- The pull for a toy boat's starting string, held between a small child's finger and thumb.
- The string is 0.6 mm thick and comes through the knob from the front. It ends in a knot about 1.8 mm across, which should not be felt by the fingers.
- At rest, a spring draws the knob with about 0.2 N against the motor's rear wall. The wall has a cup for a ball of 3.6 mm diameter, 0.9 mm deep, round a 1.4 mm string hole. The knob must stop there each time, whatever way it hangs.
- Normal pull up to 6 N; a yank can reach 50 N.
- Wet hands, tap water.
- 100,000 a year.

A cone gives wet fingers something to pull against: it widens from a 3.6 nose to 8 mm at the rim, over a length of 10. The nose is a ball, so it seats in the cup even when the knob droops on its string.

The cone is hollow with 1 mm walls, and the knot sits out of reach on a floor 3 mm behind the nose's tip. A 1 mm hole passes the string and stops the 1.8 knot.

Under a 50 N yank the knot bears on π/4 x (1.8² − 1²) = 1.8 mm², or 28 MPa. That is close to the yield of PP, so the knot may bed in, and this is to be tested. PP dents before it cracks, which is the better failure in a toy.

It is moulded with the parting line just under the rim. One core forms both the hollow and the string's hole.

The part in FreeCAD (millimetres):

```python
"""Knob. A hollow cone with a round nose about the origin; the string's knot bears on its floor."""

from math import atan2, cos, degrees, radians, sin, sqrt, tan
import FreeCAD as App
import Part
from FreeCAD import Vector

EDGE_R = 0.4


def polar(radius, angle):
    return Vector(radius * cos(radians(angle)), 0, radius * sin(radians(angle)))


KNOB_L = 10
KNOB_NOSE_D = 3.6
KNOB_D = 8
KNOB_RIM = 0.8
KNOB_WALL, KNOB_FLOOR, KNOB_HOLE_D = 1, 3, 1

nose_r, end_r, hole_r = KNOB_NOSE_D / 2, KNOB_D / 2, KNOB_HOLE_D / 2
end, floor = KNOB_L - nose_r, KNOB_FLOOR - nose_r
flare = degrees(atan2(end_r - nose_r, end))
mouth, cheek = Vector(hole_r, 0, -sqrt(nose_r ** 2 - hole_r ** 2)), polar(nose_r, -flare)
floor_r = nose_r + floor * tan(radians(flare)) - KNOB_WALL

mouth_angle = degrees(atan2(mouth.z, mouth.x))
nose = Part.Arc(mouth, polar(nose_r, (mouth_angle - flare) / 2), cheek).toShape()

round_r = EDGE_R / 2
rim_low = Vector(end_r, 0, end - round_r)
rim_top = Vector(end_r - round_r, 0, end)
rim_mid = Vector(end_r - round_r, 0, end - round_r) + polar(round_r, 45)
rim_round = Part.Arc(rim_low, rim_mid, rim_top).toShape()

outside = Part.makePolygon([cheek, Vector(end_r, 0, end - KNOB_RIM), rim_low])
inside = Part.makePolygon([
    rim_top,
    Vector(end_r - KNOB_WALL, 0, end),
    Vector(floor_r, 0, floor),
    Vector(hole_r, 0, floor),
    mouth,
])

profile = Part.Face(Part.Wire([nose] + outside.Edges + [rim_round] + inside.Edges))
knob = profile.revolve(Vector(0, 0, 0), Vector(0, 0, 1), 360)

result = knob
Part.show(result)
```
